This body clamps on a 31.93 mm steel pillar and guides a microscope's focus slide. From the pillar axis, the slide's rear face, with a 19 mm rack 3.65 mm proud, runs 30 mm in front, in a 60 degree dovetail 7 mm deep and 44 mm wide at the root, plus 4 mm on one side for a gib with four M4 screws, 26 and 40 mm above and below the drive shaft. The shaft crosses 22.6 mm in front, in two 12 x 8 mm bushes, with 20 mm friction washers on faces 61 mm apart; knobs start 32 mm either side of centre. An M8 clamp stud enters from behind at shaft height and pushes with 1,250 N, and an M3 stop screw sits in the dovetail floor, 13.8 mm aside and 10 mm above the shaft. A 3 kg head hangs 159 mm in front; 5,000 a year.

Bore, dovetail and shaft must keep their places to each other, so they belong in one piece. At 5,000 a year a die casting in A380 pays: it comes out hollow, and only the fits, seats and threads are machined.

The block is 100 mm tall, which gives the pillar a long bearing against the head's 4.7 N m. Cores from below thin the heavy places. They leave two ribs in front of the pillar and a land behind it, so the stud seats the pillar on two lines and it cannot rock. A boss at the back lengthens the M8 thread.

The bore is finished to 32.0 mm. The sides are 63 mm apart at the foot and draw in upward with the draft, inside the knobs' 64 mm. Spot faces 22 mm across give the friction washers flat seats square to the shaft. The bush bore runs straight through in one pass, which lines up both bushes. The cast guideway is relieved behind its plain rail, where the metal would otherwise be thick.

CAD program (CadQuery, mm):

```python
"""Focus block, from the pillar's axis and its own underside: the drive shaft is at z = 50, the slide on the -Y side."""

from math import radians, tan
import cadquery as cq

STOCK, LEAD_IN = 0.5, 0.5  # on cast faces that are machined; chamfer of the bush seats
PILLAR_BORE = 32
BLOCK_H = 100
BLOCK_SIDE = [(14.5, 24.5), (27.5, 11), (28.5, -8), (31.5, -8), (31.5, -40.5), (23.5, -40.5)]
WAY_Y, WAY_HALF, WAY_DEPTH, WAY_ANGLE = -30, 22, 7, 60  # dovetail
WAY_LEAN = 1 / tan(radians(WAY_ANGLE))
GROOVE_HALF, GROOVE_Y = 10.2, -25.6
RAIL_RELIEF = (1.3, 0.6)  # behind and before the guideway's cast floor; it leaves a wall to the shaft's bore
SHAFT_Y, SHAFT_Z = -22.6, 50
BUSH_D = 12
BRAKE_X = 30.5
BRAKE_D = 22
GIB_ROOM = 4
GIB_SCREWS = (10, 24, 76, 90)
GIB_Y = WAY_Y - WAY_DEPTH / 2
STOP_X = 13.8
STOP_Z = 60
STOP_TAP = 7
BOSS_D, BOSS_Y = 16, 31


def turned(*outline):
    """A round piece from its half section (radius, z)."""
    return cq.Workplane("XZ").polyline(outline).close().revolve(360, (0, 0, 0), (0, 1, 0))


def drilled(d, depth, tap=None, tap_depth=0):
    """A blind hole down from z = 0 with its drill point, and its thread at the major diameter."""
    mouth = [(tap / 2, 0), (tap / 2, -tap_depth), (d / 2, -tap_depth)] if tap else [(d / 2, 0)]
    return turned((0, 0), *mouth, (d / 2, -depth), (0, -depth - 0.3 * d))


def drafted(d, z0, z1, draft):
    """A cone of diameter d at z0 that narrows by its draft toward z1."""
    return turned((0, z0), (d / 2, z0), (d / 2 - abs(z1 - z0) * tan(radians(draft)), z1), (0, z1))


def drawn_in(outline, by):
    """An anticlockwise outline with every side moved inward."""
    points = [cq.Vector(*p) for p in outline]
    inward = [cq.Vector(a.y - b.y, b.x - a.x, 0).normalized() for a, b in zip(points, points[1:] + points[:1])]
    return [p + (m + n) * (by / (1 + m.dot(n))) for p, m, n in zip(points, inward[-1:] + inward, inward)]


def dovetail(stock=0):
    """The block's guideway from its far lip round to its near lip, with room for the gib."""
    far, near, lean = WAY_HALF + GIB_ROOM - 1.2 * stock, 1.2 * stock - WAY_HALF, (WAY_DEPTH - stock) * WAY_LEAN
    return [(far - lean - stock * WAY_LEAN, WAY_Y - WAY_DEPTH), (far - stock * WAY_LEAN, WAY_Y - stock),
            (near + stock * WAY_LEAN, WAY_Y - stock), (near + lean + stock * WAY_LEAN, WAY_Y - WAY_DEPTH)]


def block_core():
    """The hollow of the block: it leaves two ribs in front of the pillar and a land behind it"""
    corners = [(4, 8), (11, -4), (11, -19), (18.3, -27), (26, -27), (26, -12), (25.3, -6), (24.5, 9.8), (13.8, 20.8), (4, 20.8)]
    cells = [
        cq.Sketch().polygon(corners + corners[:1]).vertices().fillet(2.6),
        cq.Sketch().push([(0, -15)]).rect(17, 16).reset().vertices().fillet(2.6),
    ]
    side, middle = [
        cq.Workplane("XY").placeSketch(cell).extrude(BLOCK_H - 5, taper=1).faces(">Z").edges().fillet(0.8)
        for cell in cells
    ]
    return side.mirror("YZ", union=True).union(middle).union(drafted(PILLAR_BORE - 0.6, 0, BLOCK_H, 0.7))


def block_casting():
    far_lip, far_root, near_root, near_lip = dovetail(STOCK + 0.7)
    rail, floor = BLOCK_SIDE[-1][0], far_root[1]
    behind, before = RAIL_RELIEF
    relief = [(-16, floor), (-18, floor + behind), (-23, floor + behind), (-23, floor - before), (near_root[0] + before * WAY_LEAN, floor - before)]  # thins the plain rail behind its flank
    outline = [*BLOCK_SIDE, (rail, far_lip[1]), far_lip, far_root, (GROOVE_HALF, floor), (GROOVE_HALF, GROOVE_Y), (-GROOVE_HALF, GROOVE_Y),
               (-GROOVE_HALF, floor), *relief, near_lip, (-rail, near_lip[1]), *[(-x, y) for x, y in reversed(BLOCK_SIDE)]]
    sections = [
        cq.Wire.makePolygon([p + cq.Vector(0, 0, z) for p in drawn_in(outline[::-1], z * tan(radians(0.52)))], close=True)
        for z in (0, BLOCK_H)
    ]
    block = cq.Workplane(obj=cq.Solid.makeLoft(sections, True))
    block = block.edges().filter(lambda e: e.Length() > BLOCK_H - 1 and e.Center().y < 0).fillet(0.8)
    block = block.edges().filter(lambda e: e.Length() > BLOCK_H - 1 and e.Center().y > 0).fillet(4)

    boss = drafted(BOSS_D + 1, 22, BOSS_Y, 3).rotate((0, 0, 0), (1, 0, 0), -90).translate((0, 0, SHAFT_Z))
    boss_foot = cq.selectors.BoxSelector((-10, 23, SHAFT_Z - 10), (10, 25, SHAFT_Z + 10), boundingbox=True)
    block = block.union(boss).edges(boss_foot).fillet(1.5)
    boss_core = drafted(6.2, BOSS_Y, PILLAR_BORE / 2 + 1.5, 2.6).rotate((0, 0, 0), (1, 0, 0), -90).translate((0, 0, SHAFT_Z))
    return block.cut(boss_core).cut(block_core())


block = block_casting()
block = block.cut(cq.Workplane("XY").circle(PILLAR_BORE / 2).extrude(BLOCK_H))
block = block.cut(cq.Workplane("XY").polyline(dovetail()).close().extrude(BLOCK_H))

# shaft bore, with a brake seat and a lead-in at each end
block = block.cut(cq.Workplane("YZ").center(SHAFT_Y, SHAFT_Z).circle(BUSH_D / 2).extrude(40, both=True))
seat = turned((0, -LEAD_IN), (BUSH_D / 2, -LEAD_IN), (BUSH_D / 2 + LEAD_IN, 0), (BRAKE_D / 2, 0), (BRAKE_D / 2, 2), (0, 2))
for s in (-1, 1):
    block = block.cut(seat.rotate((0, 0, 0), (0, 1, 0), s * 90).translate((s * BRAKE_X, SHAFT_Y, SHAFT_Z)))

# gib screws
block = block.cut(
    cq.Workplane("YZ", origin=(WAY_HALF, 0, 0))
    .pushPoints([(GIB_Y, z) for z in GIB_SCREWS])
    .circle(4 / 2)
    .extrude(12)
)

# stop screw
stop = drilled(2.5, STOP_TAP + 1.5, 3, STOP_TAP)
block = block.cut(stop.rotate((0, 0, 0), (1, 0, 0), 90).translate((STOP_X, WAY_Y, STOP_Z)))

# bore of the boss
block = block.cut(cq.Workplane("XZ").center(0, SHAFT_Z).circle(8 / 2).extrude(-BOSS_Y))

result = block
```
